This part joins a drone's arm tube to its fold hinge. Datum: hub block's outer face on the arm's axis; x outwards, z towards the fold, mm.

- Tube: 25 outside, ground. It must be gripped, kept from turning and replaceable.
- A wire guard, 20.8 outside with a 24.8 × 1.5 flange, sits behind the tube.
- Block: 32 wide, z ±18.5. Its knuckles reach x = 10.5, its hooks x = 14.7 between z = −16.6 and −8.4, at |y| 4.5 to 11. The hooks' tops slope down outwards and lie below z = −10.7 beyond x = 12.
- Pivot: 5 pin at x = 5, z = 14, 32 between its seats. Shims' outer faces at y = ±11.5; the sides must draw in on them.
- Latch: 3 × 32 pin along y at x = 4, z = −10, moving +3.5 and −1.3 in z. Its 5.9 rod leaves towards −z; the spring seats at z = −18.5.
- At 90° the block's stop, at x = 5.2, meets this part 12 from the pivot.
- Moments: 19 N·m from thrust, closing onto the block's outer face; 39 by hand, either way.
- 1,200 a year.

One milled piece of 7075-T6 does three jobs along its 45 mm: fork, latch housing and tube clamp.

**Fork.** Two cheeks straddle the knuckles with 23.04 mm between them, 0.02 mm off each shim, so a small draw sets the friction. They stand 0.5 mm back from the block. Only the housing bears, 16 mm or more from the pivot: at most 39 / 0.016 = 2.4 kN. A web between the cheeks meets the fold stop.

**Latch.** A pocket clears knuckles and hooks, with deeper lanes to x = 15.2 for the hooks' tips. Slots of 3.1 × 7.8 mm guide the cross pin, and a 6 mm bore guides the rod.

**Clamp.** The 25.03 mm bore is 29 mm deep in a 28 mm barrel. A 1.5 mm slit ends in a 3 mm drilled eye, and one M3 screw draws it shut. The thin wall closes easily. An M2.5 side hole with a spot face takes a screw that keys the tube.

The model, in CadQuery:

```python
"""Hinge sleeve."""

import math
import cadquery as cq

M3 = 3
M3_CLEAR = 3.2
M25 = 2.5
LEAD_IN = 0.5  # mouths of the tube bores
TUBE_PLAY = 0.03
HUB_GAP = 37
BLOCK_W = 32
PIVOT_X = 5
PIVOT_Z = 14
PIVOT_D = 5
LUG_OUT = 11
ROOT_R = 1.6
STOP_LEVER = 12
HORN_FACE = 5.2
SHIM_T = 1
SHIM_PLAY = 0.02
SHIM_SEAT = (9.1, 0.5)
CHEEK_LEAD_IN = 0.4
LATCH_X, LATCH_Z, LATCH_D, LATCH_TRAVEL = 4, -10, 3, 3.5
LATCH_SLOT_W = 3.1
LATCH_TAKE_UP = 1.3  # spare stroke below LATCH_Z: the block's hooks have sloping inner faces, on which the pin wedges home, be they 0.2 tight or 0.2 slack or worn
BUTTON_D = 6
TUBE_D = 25
WIRE_BORE = 21
SLEEVE_L, SLEEVE_D, SLEEVE_SEAT, SLEEVE_KEY = 45, 28, 16, 27
KEY_SEAT, KEY_SEAT_D = 14.3, 5  # spot faces under the set screws' heads
HOUSING_L, HOUSING_TOP = 13.5, -2
POCKET_L, POCKET_FLOOR, GUIDE_HALF, GUIDE_TOP = 12, -17.5, 4, -13
LANE_L, LANE_TOP, LANE_ROUND = 15.2, -9.8, 2.1
CHEEK_OUT, CHEEK_END, CHEEK_ROUND, CHEEK_RUN_OUT = 15, 14.2, 4.5, 30
CHEEK_KNEE, CHEEK_TIP = (13, 16), 11
CLAMP_HALF, CLAMP_TOP, CLAMP_Z, CLAMP_ROUND = 5, 19.5, 16.3, 1.5
SLIT_W, SLIT_EYE, SLEEVE_CLAMP_L, SLEEVE_EYE = 1.5, 3, 7, 21
HALF_GAP = HUB_GAP / 2
SHIM_Y = LUG_OUT - SHIM_SEAT[1]
CHEEK_IN = SHIM_Y + SHIM_T + SHIM_PLAY
CHEEK_BACK, CHEEK_TOP = PIVOT_X - CHEEK_ROUND, PIVOT_Z + CHEEK_ROUND
WEB_END, WEB_TOP = PIVOT_X + STOP_LEVER + LEAD_IN, PIVOT_Z + PIVOT_X - HORN_FACE
SLEEVE_CLAMP_X = SLEEVE_L - SLEEVE_CLAMP_L / 2


def across(x):
    """The plane square to x; its own axes are y and z."""
    return cq.Workplane("YZ", origin=(x, 0, 0))


def beside(y):
    """The plane square to y; its own axes are x and z, and it faces -y."""
    return cq.Workplane("XZ", origin=(0, y, 0))


def both_sides(corners):
    """Corners on +x, followed by their mirror images."""
    return corners + [(-x, y) for x, y in reversed(corners)]


def tube_seat(bore, depth):
    """The room of a tube's bore with its lead-in, from z = 0 down."""
    r = bore / 2
    return (
        cq.Workplane("XZ")
        .polyline([(0, 0), (0, -depth), (r, -depth), (r, -LEAD_IN), (r + LEAD_IN, 0)])
        .close()
        .revolve(360, (0, 0, 0), (0, 1, 0))
    )


def key_seat():
    """The room of a set screw on the +y side of a tube along x: tapped hole and spot face."""
    hole = beside(0).circle(M25 / 2).extrude(-BLOCK_W / 2)
    return hole.union(beside(KEY_SEAT).circle(KEY_SEAT_D / 2).extrude(-BLOCK_W / 2))


def clamp_lug(top, length):
    """The lug that a clamp screw draws shut."""
    return (
        cq.Workplane("XY")
        .box(length, 2 * CLAMP_HALF, top, centered=(False, True, False))
        .edges("|X and >Z")
        .fillet(CLAMP_ROUND)
    )


def groove_centre():
    """Where the round root lies between barrel and cheek."""
    y = CHEEK_IN - ROOT_R
    return y, math.sqrt((SLEEVE_D / 2 + ROOT_R) ** 2 - y ** 2)


def sleeve_section():
    """The barrel with a cheek on each side, seen along the arm."""
    r = SLEEVE_D / 2
    groove_y, groove_z = groove_centre()
    angle = math.atan2(HOUSING_TOP, CHEEK_OUT) - math.acos(r / math.hypot(CHEEK_OUT, HOUSING_TOP))
    foot_y, foot_z = r * math.cos(angle), r * math.sin(angle)
    root_y, root_z = groove_y * r / (r + ROOT_R), groove_z * r / (r + ROOT_R)
    return (
        across(0)
        .moveTo(foot_y, foot_z)
        .lineTo(CHEEK_OUT, HOUSING_TOP)
        .lineTo(CHEEK_OUT, CHEEK_TOP)
        .lineTo(CHEEK_IN, CHEEK_TOP)
        .lineTo(CHEEK_IN, groove_z)
        .tangentArcPoint((root_y, root_z), relative=False)
        .threePointArc((0, r), (-root_y, root_z))
        .tangentArcPoint((-CHEEK_IN, groove_z), relative=False)
        .lineTo(-CHEEK_IN, CHEEK_TOP)
        .lineTo(-CHEEK_OUT, CHEEK_TOP)
        .lineTo(-CHEEK_OUT, HOUSING_TOP)
        .lineTo(-foot_y, foot_z)
        .threePointArc((0, -r), (foot_y, foot_z))
        .close()
    )


def sleeve_side():
    return (
        beside(0)
        .polyline([(CHEEK_BACK, -HALF_GAP), (SLEEVE_L, -HALF_GAP), (SLEEVE_L, CHEEK_TIP), CHEEK_KNEE,
                   (PIVOT_X + CHEEK_ROUND, CHEEK_TOP), (CHEEK_BACK, CHEEK_TOP)])
        .close()
        .extrude(-BLOCK_W)
        .edges(cq.selectors.NearestToPointSelector((CHEEK_KNEE[0], BLOCK_W / 2, CHEEK_KNEE[1])))
        .fillet(4)
        .edges(cq.selectors.NearestToPointSelector((CHEEK_BACK, BLOCK_W / 2, CHEEK_TOP)))
        .fillet(CHEEK_ROUND)
    )


def sleeve_plan():
    half = [(0, CHEEK_OUT), (HOUSING_L, CHEEK_OUT), (SLEEVE_L, CHEEK_END)]
    return cq.Workplane("XY").polyline(half + [(x, -y) for x, y in reversed(half)]).close()


def latch_pocket():
    """Room for the knuckles and hooks; the button's guide stands between the hooks."""
    return (
        across(0)
        .polyline(both_sides([(GUIDE_HALF, GUIDE_TOP), (GUIDE_HALF, POCKET_FLOOR),
                              (CHEEK_IN, POCKET_FLOOR), (CHEEK_IN, 2 * CHEEK_TOP)]))
        .close()
        .extrude(POCKET_L)
        .edges("|X and <Z")
        .fillet(ROOT_R)
        .edges("|X")
        .edges(cq.selectors.BoxSelector((-1, -GUIDE_HALF - 1, GUIDE_TOP - 1), (POCKET_L + 1, GUIDE_HALF + 1, GUIDE_TOP + 1)))
        .fillet(1)
    )


def hook_lanes():
    """Deeper room for the hooks' tips; it shows as a window on each side of the barrel."""
    return (
        across(0)
        .pushPoints([(way * (GUIDE_HALF + CHEEK_IN) / 2, (POCKET_FLOOR + LANE_TOP) / 2) for way in (1, -1)])
        .rect(CHEEK_IN - GUIDE_HALF, LANE_TOP - POCKET_FLOOR)
        .extrude(LANE_L)
        .edges("|X")
        .fillet(LANE_ROUND)
    )


def latch_slot():
    return (
        beside(0)
        .center(LATCH_X, LATCH_Z + (LATCH_TRAVEL - LATCH_TAKE_UP) / 2)
        .slot2D(LATCH_TRAVEL + LATCH_TAKE_UP + LATCH_D, LATCH_SLOT_W, 90)
        .extrude(BLOCK_W / 2, both=True)
    )


def keyhole(eye, mouth):
    """A clamp's slit, from its mouth to the drilled eye that ends it."""
    slit = cq.Workplane("XY").center((eye + mouth) / 2, 0).rect(abs(mouth - eye), SLIT_W).extrude(CLAMP_TOP)
    return slit.union(cq.Workplane("XY").center(eye, 0).circle(SLIT_EYE / 2).extrude(CLAMP_TOP))


cone = math.tan(math.radians(CHEEK_RUN_OUT))

# Barrel, cheeks and pivot bosses
sleeve = sleeve_section().extrude(SLEEVE_L).intersect(sleeve_plan().extrude(HUB_GAP, both=True))
sleeve = sleeve.union(
    cq.Workplane("XY").box(2 * CHEEK_ROUND, BLOCK_W, 2 * CHEEK_ROUND).translate((PIVOT_X, 0, PIVOT_Z))
)
waste = (
    cq.Workplane("XY")
    .box(SLEEVE_L, BLOCK_W, 2 * CHEEK_TOP, centered=False)
    .cut(sleeve_side())
    .translate((0, groove_centre()[0], 0))
)
sleeve = sleeve.cut(waste).cut(waste.mirror("XZ"))
run_out = (
    cq.Workplane("XY")
    .polyline([(SLEEVE_L, CHEEK_END), (SLEEVE_L, CHEEK_END + cone * HOUSING_L), (SLEEVE_L - HOUSING_L, CHEEK_END + cone * HOUSING_L)])
    .close()
    .revolve(360, (0, 0, 0), (1, 0, 0))
)
sleeve = sleeve.cut(run_out)

# Web, latch housing and clamp lug
web = cq.Workplane("XY").box(WEB_END, 2 * CHEEK_IN, WEB_TOP, centered=(False, True, False))
housing = (
    cq.Workplane("XY", origin=(0, 0, -HALF_GAP))
    .box(HOUSING_L, BLOCK_W, HALF_GAP + HOUSING_TOP, centered=(False, True, False))
)
sleeve = (
    sleeve.union(web)
    .cut(web.translate((0, 0, WEB_TOP)))
    .union(housing)
    .union(clamp_lug(CLAMP_TOP, SLEEVE_CLAMP_L).translate((SLEEVE_L - SLEEVE_CLAMP_L, 0, 0)))
    .cut(latch_pocket())
    .cut(hook_lanes())
    .cut(latch_slot())
)

# Only the housing bears on the block; the cheeks stand back, with a lead-in for the shims
mouth = CHEEK_IN + CHEEK_LEAD_IN
half = [(0, BLOCK_W / 2), (CHEEK_BACK, BLOCK_W / 2), (CHEEK_BACK, mouth), (CHEEK_BACK + CHEEK_LEAD_IN, CHEEK_IN)]
setback = (
    cq.Workplane("XY", origin=(0, 0, HOUSING_TOP))
    .polyline(half + [(x, -y) for x, y in reversed(half)])
    .close()
    .extrude(HUB_GAP)
)
button = cq.Workplane("XY", origin=(LATCH_X, 0, -HALF_GAP)).circle(BUTTON_D / 2).extrude(HALF_GAP)
sleeve = sleeve.cut(setback).cut(button)

# Tube seat, wire way and slit
seat = (
    tube_seat(TUBE_D + TUBE_PLAY, SLEEVE_L - SLEEVE_SEAT)
    .rotate((0, 0, 0), (0, 1, 0), 90)
    .translate((SLEEVE_L, 0, 0))
)
sleeve = (
    sleeve.cut(seat)
    .cut(across(POCKET_L).circle(WIRE_BORE / 2).extrude(SLEEVE_SEAT))
    .cut(keyhole(SLEEVE_EYE, SLEEVE_L))
)

# Pivot, clamp screw and set screw
sleeve = (
    sleeve.cut(beside(0).center(PIVOT_X, PIVOT_Z).circle(PIVOT_D / 2).extrude(BLOCK_W, both=True))
    .cut(beside(0).center(SLEEVE_CLAMP_X, CLAMP_Z).circle(M3_CLEAR / 2).extrude(-CLAMP_HALF))
    .cut(beside(0).center(SLEEVE_CLAMP_X, CLAMP_Z).circle(M3 / 2).extrude(CLAMP_HALF))
    .cut(key_seat().translate((SLEEVE_KEY, 0, 0)))
)

result = sleeve
```
